- Main housing of a right-angle gearmotor; holds grease and one end of each gear shaft. 4,000 a year.
- Datum: head's middle; a along the output shaft, b to the back, c up.
- Machine: 80 mm square face at a = −38, four M5 on a 94 mm circle, 68 mm guard recess 3 deep.
- Cover: joint at a = 26; M3 screws at (b, c) = (−25, ±34.5), (34.5, ±25); 3 mm dowels at (25, 34.5), (−34.5, −25).
- Output axis (−15, 0): bearing 37 × 7 from a = −22, 0.1 play; seal 32 × 5; gear 44.8 across at a = 9 to 21.
- Second axis (15, −12.24): bearing 17 × 6 from a = −23, with 1 mm for a spring behind it; gear 36 across at a = 2 to 8.
- Motor: face at c = −40, reaching b = 43 with a flat 40 mm wide; 28 mm spigot 8 long at a = 0, b = 7; four M3 at ±12.5 around it, entering 5.5 mm.
- Output bearing load 750 N.
- At most 10 mm proud of the square.

Bearing seats, a motor joint and a closed grease room in one piece suit die-cast A380 at this volume. Walls are 3.2 mm at the mouth, and the cavity draws toward the open side at a = 26.

The 44.8 mm gear reaches b = −37.4, past the wall's inside at −36.8. A bulge 6 mm proud makes room for a 52 mm pocket and leaves at least 4.6 mm of wall. The gear enters through a 46.4 mm mouth with 0.8 mm to spare all round. The pocket undercuts this mouth by 2.8 mm and cannot draw, so it is milled through it.

A floor boss 8.6 mm high carries the spigot bore. The motor's screw holes stop at 6.3 mm, so grease cannot follow the threads. Ribs and a web tie the bearing bosses to the walls. Bearing and seal seats, spigot bore, gear pocket, joint and motor face are machined after casting. The long bolt holes are cored from both ends, which leaves little to drill.

CAD program (CadQuery, mm):

```python
"""Gear case. The origin is the head's middle; z is the brief's a, x its b and y its c."""

import math
import cadquery as cq

MOTOR_LENGTH = 82
FLANGE = 80
OUTPUT_Y = -15
MOTOR_Y = 7
HYPOID_OFFSET = 8
MODULE = 0.8
PINION_TEETH, WHEEL_TEETH = 27, 54
CENTRES = MODULE * (PINION_TEETH + WHEEL_TEETH) / 2
MIDDLE_Y = MOTOR_Y + HYPOID_OFFSET
MIDDLE_DROP = math.sqrt(CENTRES**2 - (MIDDLE_Y - OUTPUT_Y) ** 2)
OUTPUT_AT, MIDDLE_AT = (OUTPUT_Y, 0), (MIDDLE_Y, -MIDDLE_DROP)
OUTPUT_BEARING = (25, 37, 7)  # 6805
MIDDLE_BEARING = (6, 17, 6)  # 606
OUTPUT_SEAL = (22, 32, 5)  # DIN 3760 A; each seal's land lies below the bearing seat beside it
MIDDLE_WAVE_ROOM = 1
END_PLAY = 0.1  # behind each output bearing
LEAD_IN = 0.5
STOCK = 0.5  # on die-cast faces that are machined
HALF_WIDTH = 38
CORNER_RADIUS = 5
EDGE_RADIUS = 1
JOINT_FACE = 26
CASE_PARTING = 24
CASE_DRAFT = 0.6
ROOM_DRAFT = 1.1
BOSS_DRAFT = 3
WALL, ROOT_RADIUS = 3.2, 0.6
ROOM_END = 32  # the inside of both end walls
RECESS_DIAMETER, RECESS_DEPTH, RECESS_DRAFT = 68, 3, 6
RECESS_FLOOR = HALF_WIDTH - RECESS_DEPTH
LUG_RADIUS, LUG_PROUD = 2.5, 1
BULGE_START, BULGE_CHORD, BULGE_PROUD, BULGE_EDGE = -3, 41, 6, 1.5
BULGE_RADIUS = (BULGE_CHORD**2 / 4 + BULGE_PROUD**2) / (2 * BULGE_PROUD)
WHEEL_MOUTH, WHEEL_ROOM = 46.4, 52  # the wheel's way in, and its room in the bulge
WHEEL_ROOM_FROM, WHEEL_ROOM_TO = 3, 22.5
MOTOR_PAD_HEIGHT, MOTOR_PAD_END = 3.3, 0.8  # the arched ledge over the motor's overhang, at its middle and its ends
BOLT_CIRCLE, BOLT_HOLE, BOLT_BOSS = 94, 5.5, 5.9  # M5 flange holes
BOLT_CORE, BOLT_CORE_END = 7, -18  # the flange holes are cored from both ends
BOLT_SPOTS = [(a * BOLT_CIRCLE / 8**0.5, b * BOLT_CIRCLE / 8**0.5) for b in (1, -1) for a in (-1, 1)]
SCREW_OUT, SCREW_ALONG = 34.5, 25
SCREW_BOSS = 3  # the radius round the cover screws and dowels
COVER_SCREW_SPOTS = [(x, side * y) for x, y in ((-SCREW_ALONG, SCREW_OUT), (SCREW_OUT, SCREW_ALONG)) for side in (1, -1)]
DOWEL_SPOTS = [(SCREW_ALONG, SCREW_OUT), (-SCREW_OUT, -SCREW_ALONG)]
DOWEL = 3
DOWEL_DEPTH = 5.5
M3_THREAD_DEPTH = 10
OUTPUT_BEARING_AT, MIDDLE_BEARING_AT = 22, 23  # their inner faces, from the head's middle
OUTPUT_SEAT_END = OUTPUT_BEARING_AT + OUTPUT_BEARING[2] + END_PLAY
PINION_SHAFT_END = MIDDLE_BEARING_AT + MIDDLE_BEARING[2]
MIDDLE_SEAT_END = {1: PINION_SHAFT_END, -1: PINION_SHAFT_END + MIDDLE_WAVE_ROOM}
SEAL_FLOOR = RECESS_FLOOR - OUTPUT_SEAL[2]
OUTPUT_SHOULDER = 30.5
OUTPUT_BOSS, MIDDLE_BOSS, BOSS_WEB, WALL_WEB, RIB = 42, 23, 12, 22, 3
MIDDLE_RELIEF, MIDDLE_RELIEF_DEPTH = 12, 1.5
FRAME_SCREW_OUT = 12.5
FRAME_THREAD_DEPTH = 6.3
FRAME_SCREW_SPOTS = [(a * FRAME_SCREW_OUT, b * FRAME_SCREW_OUT) for a, b in ((1, 1), (-1, 1), (-1, -1), (1, -1))]
FLOOR_BOSS_WIDTH, FLOOR_BOSS_HEIGHT, FLOOR_BOSS_END = 33, 8.6, 17.5  # it carries the spigot's bore and the blind holes for the motor's screws
FLOOR_POCKET, FLOOR_POCKET_DEPTH, FLOOR_POCKET_AT = (15.5, 29), 6.5, -24.5  # cores the boss out from below
SPIGOT = 28
SPIGOT_CORE_DEPTH = 7
SPIGOT_BORE_DEPTH = 10
CAP_HEIGHT = 15
FLAT_OUT = 36.8
FLAT_HALF = 20.8
LOBE_RADIUS = 2
FRAME_DRAFT = 0.7


def slope(angle, length):
    return length * math.tan(math.radians(angle))


def turned(profile):
    """A ring or shaft from its half section: (diameter, z) all round."""
    points = [(d / 2, z) for d, z in profile]
    return cq.Workplane("XZ").polyline(points).close().revolve(360, (0, 0, 0), (0, 1, 0)).val()


def cone(at, diameter, start, end, draft):
    """A drafted boss or core pin: `diameter` at `start`, smaller toward `end`."""
    tip = diameter - 2 * slope(draft, abs(end - start))
    return turned([(0, start), (diameter, start), (tip, end), (0, end)]).translate(cq.Vector(*at, 0))


def seat(at, diameter, mouth, floor, lead=LEAD_IN):
    """A bore from `mouth` to `floor` with its lead-in."""
    way = math.copysign(1, floor - mouth)
    wide = diameter + 2 * lead
    profile = [(0, mouth - way * STOCK), (wide, mouth - way * STOCK), (wide, mouth), (diameter, mouth + way * lead), (diameter, floor), (0, floor)]
    return turned(profile).translate(cq.Vector(*at, 0))


def bore(at, diameter, start, end):
    return cq.Solid.makeCylinder(diameter / 2, abs(end - start), cq.Vector(*at, min(start, end)))


def rounded(width, height, radius, at=(0, 0)):
    """A rectangular face with round corners."""
    return cq.Sketch().push([at]).rect(width, height).reset().vertices().fillet(radius).reset().faces().val()


def sharp_corners(face):
    """The vertices at which a face's edges do not run on smoothly."""
    ends = [(edge.positionAt(end), edge.tangentAt(end)) for edge in face.Edges() for end in (0, 1)]

    def kinked(vertex):
        a, b = (tangent for point, tangent in ends if (point - vertex.Center()).Length < 1e-5)
        return abs(a.dot(b)) < 0.999

    return [vertex for vertex in face.Vertices() if kinked(vertex)]


def drafted(outline, start, end, draft, radius=0):
    """A solid from outline(inset): inset 0 at `start`, drawn in by the draft toward `end`, whose edge has the radius."""
    wires = [outline(inset).outerWire().moved(cq.Location((0, 0, z))) for z, inset in ((start, 0), (end, slope(draft, abs(end - start))))]
    solid = cq.Solid.makeLoft(wires, True)
    return solid.fillet(radius, [e for e in solid.Edges() if abs(e.Center().z - end) < 0.01]) if radius else solid


def flange_outline(inset):
    """The case's outside, whose underside has no draft."""
    return rounded(FLANGE - 2 * inset, FLANGE - inset, CORNER_RADIUS, (0, -inset / 2))


def room_outline(inset, boss=SCREW_BOSS):
    """The inside of the walls, round the corner blocks that carry bolts, screws and dowels."""
    sketch = cq.Sketch().rect(FLANGE - 2 * (WALL + inset), FLANGE - 2 * (WALL + inset))
    for x, y in COVER_SCREW_SPOTS + DOWEL_SPOTS:
        way = (math.copysign(WALL, x), 0) if abs(x) > abs(y) else (0, math.copysign(WALL, y))
        sketch.push([(x + way[0], y + way[1])]).slot(2 * WALL, 2 * (boss + inset), 0 if way[0] else 90, mode="s")
    sketch.reset()
    for x, y in BOLT_SPOTS:
        size = 2 * (BOLT_BOSS + WALL + inset)
        block = rounded(size, size, BOLT_BOSS + inset, (x + math.copysign(WALL, x), y + math.copysign(WALL, y)))
        sketch.face(block.outerWire(), mode="s")
    face = sketch.clean().faces().val()
    return face.fillet2D(0.8, sharp_corners(face))


def recess_outline(inset):
    """The round recess of a flange, with four lugs for a clip-on guard."""
    return (
        cq.Sketch()
        .circle(RECESS_DIAMETER / 2 - inset)
        .parray(RECESS_DIAMETER / 2 + LUG_RADIUS - LUG_PROUD, 45, 360, 4)
        .circle(LUG_RADIUS + inset, mode="s")
        .reset()
        .clean()
        .faces()
        .val()
    )


def boss_outline(inset):
    """Both bearing bosses and the web between them."""
    return (
        cq.Sketch()
        .push([OUTPUT_AT])
        .circle(OUTPUT_BOSS / 2 - inset)
        .push([((OUTPUT_Y + MIDDLE_Y) / 2, -MIDDLE_DROP / 2)])
        .rect(CENTRES, BOSS_WEB - 2 * inset, -math.degrees(math.asin(MIDDLE_DROP / CENTRES)))
        .push([MIDDLE_AT])
        .circle(MIDDLE_BOSS / 2 - inset)
        .reset()
        .clean()
        .faces()
        .val()
    )


def bearing_bosses(side):
    """The bosses on the end wall at +z (side 1) or -z, with ribs to the side walls and a web to the one beside the output."""
    flare = slope(BOSS_DRAFT, ROOM_END + 1 - OUTPUT_BEARING_AT)
    reach, rib_top, web_top = FLANGE / 2 - WALL / 2, JOINT_FACE + 1, JOINT_FACE - STOCK if side > 0 else OUTPUT_BEARING_AT + 0.5
    bosses = cq.Workplane(obj=drafted(lambda inset: boss_outline(inset - flare), side * (ROOM_END + 1), side * OUTPUT_BEARING_AT, BOSS_DRAFT))
    ribs = [(OUTPUT_AT, 90, reach, RIB, rib_top), (OUTPUT_AT, -90, reach, RIB, rib_top), (OUTPUT_AT, 180, reach + OUTPUT_Y, WALL_WEB, web_top),
            (MIDDLE_AT, 90, reach + MIDDLE_DROP, RIB, rib_top), (MIDDLE_AT, -90, reach - MIDDLE_DROP, RIB, rib_top), (MIDDLE_AT, 0, reach - MIDDLE_Y, RIB, rib_top)]
    for at, angle, length, width, top in ribs:
        wires = [
            cq.Wire.makePolygon([(0, -w / 2, z), (length, -w / 2, z), (length, w / 2, z), (0, w / 2, z)], close=True)
            for w, z in ((width + 0.6, side * (ROOM_END + 1)), (width, side * top))
        ]
        rib = cq.Solid.makeLoft(wires, True)
        bosses = bosses.union(rib.moved(cq.Location(cq.Vector(*at, 0), cq.Vector(0, 0, 1), angle)))
    return bosses


def cored_bores(side):
    """What the die's pins leave open of the bearing and seal seats."""
    tip, floor = side * OUTPUT_BEARING_AT, MIDDLE_SEAT_END[side]
    return [cone(OUTPUT_AT, OUTPUT_BEARING[1] - STOCK, tip, side * (OUTPUT_SEAT_END - STOCK), BOSS_DRAFT),
            cone(OUTPUT_AT, OUTPUT_SHOULDER - STOCK, tip, side * (SEAL_FLOOR + 1), BOSS_DRAFT),
            cone(OUTPUT_AT, OUTPUT_SEAL[1] - STOCK, side * RECESS_FLOOR, side * (SEAL_FLOOR + STOCK), BOSS_DRAFT),
            cone(MIDDLE_AT, MIDDLE_BEARING[1] - STOCK, tip, side * (floor - STOCK), BOSS_DRAFT),
            cone(MIDDLE_AT, MIDDLE_RELIEF, side * (floor - 1), side * (floor + MIDDLE_RELIEF_DEPTH), 10)]


def machined_bores(side):
    """Bearing seats (H7) and the seal seat (H8) of one end wall."""
    mouth = side * OUTPUT_BEARING_AT
    return [seat(OUTPUT_AT, OUTPUT_BEARING[1], mouth, side * OUTPUT_SEAT_END),
            bore(OUTPUT_AT, OUTPUT_SHOULDER, mouth, side * RECESS_FLOOR),
            seat(OUTPUT_AT, OUTPUT_SEAL[1], side * RECESS_FLOOR, side * SEAL_FLOOR),
            seat(MIDDLE_AT, MIDDLE_BEARING[1], mouth, side * MIDDLE_SEAT_END[side])]


def motor_plane(height=0):
    """The gear case's underside at the motor's axis, looking into the case."""
    return cq.Plane((MOTOR_Y, height - FLANGE / 2, 0), (0, 0, 1), (0, 1, 0))


MOTOR_AT = cq.Location(motor_plane())


def bulge():
    top = JOINT_FACE + STOCK
    wide = 2 * BULGE_RADIUS
    tip = wide - 2 * slope(1, CASE_PARTING - BULGE_START)
    body = turned([(0, BULGE_START), (tip, BULGE_START), (wide, CASE_PARTING), (wide, top), (0, top)])
    outside = cq.Workplane("YZ", origin=(WALL / 2 - FLANGE / 2, 0, 0)).rect(2 * FLANGE, 2 * FLANGE).extrude(-FLANGE)
    return (
        cq.Workplane(obj=body.translate(cq.Vector(BULGE_RADIUS - BULGE_PROUD - FLANGE / 2, 0, 0)))
        .faces("<Z or >Z")
        .edges()
        .fillet(BULGE_EDGE)
        .intersect(outside)
    )


def motor_pad():
    """The ledge at the back: it carries the motor's flat on upward, and ends in an arch."""
    inset = slope(FRAME_DRAFT, MOTOR_LENGTH - CAP_HEIGHT + STOCK)
    half, rise = FLAT_HALF - inset, MOTOR_PAD_HEIGHT - MOTOR_PAD_END
    radius, back = (half**2 + rise**2) / (2 * rise), MOTOR_Y + FLAT_OUT - inset
    arch = cone((MOTOR_PAD_HEIGHT - radius - FLANGE / 2, 0), 2 * radius, FLANGE / 2 - CORNER_RADIUS - 1, back + 1, 1)
    return (
        cq.Workplane(motor_plane(-STOCK))
        .rect(2 * half, 2 * (FLAT_OUT - inset))
        .extrude(MOTOR_PAD_HEIGHT + 1)
        .edges("|Y")
        .fillet(LOBE_RADIUS)
        .intersect(arch.moved(cq.Location(cq.Plane.named("YZ"))))
    )


def floor_boss_outline(inset):
    width, height = FLOOR_BOSS_WIDTH - 2 * inset, FLOOR_BOSS_HEIGHT - 1 - inset
    return (
        cq.Sketch()
        .push([(MOTOR_Y, 1 - FLANGE / 2 + height / 2)])
        .rect(width, height)
        .reset()
        .vertices(">Y")
        .fillet(3)
        .reset()
        .faces()
        .val()
    )


def floor_pocket_outline(inset):
    return rounded(FLOOR_POCKET[0] - 2 * inset, FLOOR_POCKET[1] - 2 * inset, 3, (FLOOR_POCKET_AT, 0))


def case_casting():
    top = JOINT_FACE + STOCK
    rim = (
        cq.Workplane("XY", origin=(0, 0, CASE_PARTING))
        .rect(FLANGE, FLANGE)
        .extrude(top - CASE_PARTING)
        .edges("|Z")
        .fillet(CORNER_RADIUS)
    )
    # stock on the motor's seat
    seat_area = (
        cq.Workplane("XY", origin=(0, -FLANGE / 2, -HALF_WIDTH + 2 * EDGE_RADIUS))
        .rect(FLANGE - 2 * CORNER_RADIUS - 4, 4 * STOCK)
        .extrude(HALF_WIDTH + CASE_PARTING - 2 * EDGE_RADIUS)
    )
    seat_stock = cq.Workplane(motor_plane()).circle(FLAT_OUT + 2).extrude(-STOCK).intersect(seat_area)
    flare = slope(ROOM_DRAFT, ROOM_END + 1 + FLOOR_BOSS_END)
    case = (
        cq.Workplane(obj=drafted(flange_outline, CASE_PARTING, -HALF_WIDTH, CASE_DRAFT, EDGE_RADIUS))
        .union(rim)
        .union(bulge())
        .union(motor_pad())
        .union(seat_stock)
        .cut(drafted(room_outline, top, -ROOM_END, ROOM_DRAFT, ROOT_RADIUS))
        .union(drafted(lambda inset: floor_boss_outline(inset - flare), -ROOM_END - 1, FLOOR_BOSS_END, ROOM_DRAFT))
        .union(bearing_bosses(-1))
        .cut(drafted(recess_outline, -HALF_WIDTH, -RECESS_FLOOR, RECESS_DRAFT))
    )
    cores = cored_bores(-1)
    cores += [cone(at, BOLT_CORE, top, BOLT_CORE_END, 1.5) for at in BOLT_SPOTS]
    cores += [cone(at, BOLT_HOLE - 0.1, -HALF_WIDTH, BOLT_CORE_END, 2.2) for at in BOLT_SPOTS]
    cores.append(cone((0, 0), SPIGOT - STOCK, -STOCK, SPIGOT_CORE_DEPTH, BOSS_DRAFT).moved(MOTOR_AT))
    cores.append(drafted(floor_pocket_outline, -STOCK, FLOOR_POCKET_DEPTH, BOSS_DRAFT, 1.5).moved(MOTOR_AT))
    for core in cores:
        case = case.cut(core)
    return case


# the joint face and the motor's seat are machined flat
machined_faces = (
    cq.Workplane("XY", origin=(0, -FLANGE / 2, JOINT_FACE))
    .rect(2 * FLANGE, 2 * FLANGE, centered=(True, False))
    .extrude(-2 * FLANGE)
)
case = case_casting().intersect(machined_faces)

cuts = machined_bores(-1)
cuts += [bore(OUTPUT_AT, WHEEL_MOUTH, WHEEL_ROOM_TO, JOINT_FACE), bore(OUTPUT_AT, WHEEL_ROOM, WHEEL_ROOM_FROM, WHEEL_ROOM_TO)]
cuts += [bore(at, BOLT_HOLE, -HALF_WIDTH, JOINT_FACE) for at in BOLT_SPOTS]
cuts += [bore(at, 3, JOINT_FACE - M3_THREAD_DEPTH, JOINT_FACE) for at in COVER_SCREW_SPOTS]
cuts += [bore(at, DOWEL, JOINT_FACE - DOWEL_DEPTH - 1, JOINT_FACE) for at in DOWEL_SPOTS]
cuts.append(seat((0, 0), SPIGOT, 0, SPIGOT_BORE_DEPTH).moved(MOTOR_AT))
cuts += [bore(at, 3, 0, FRAME_THREAD_DEPTH).moved(MOTOR_AT) for at in FRAME_SCREW_SPOTS]
for tool in cuts:
    case = case.cut(tool)

result = case
```
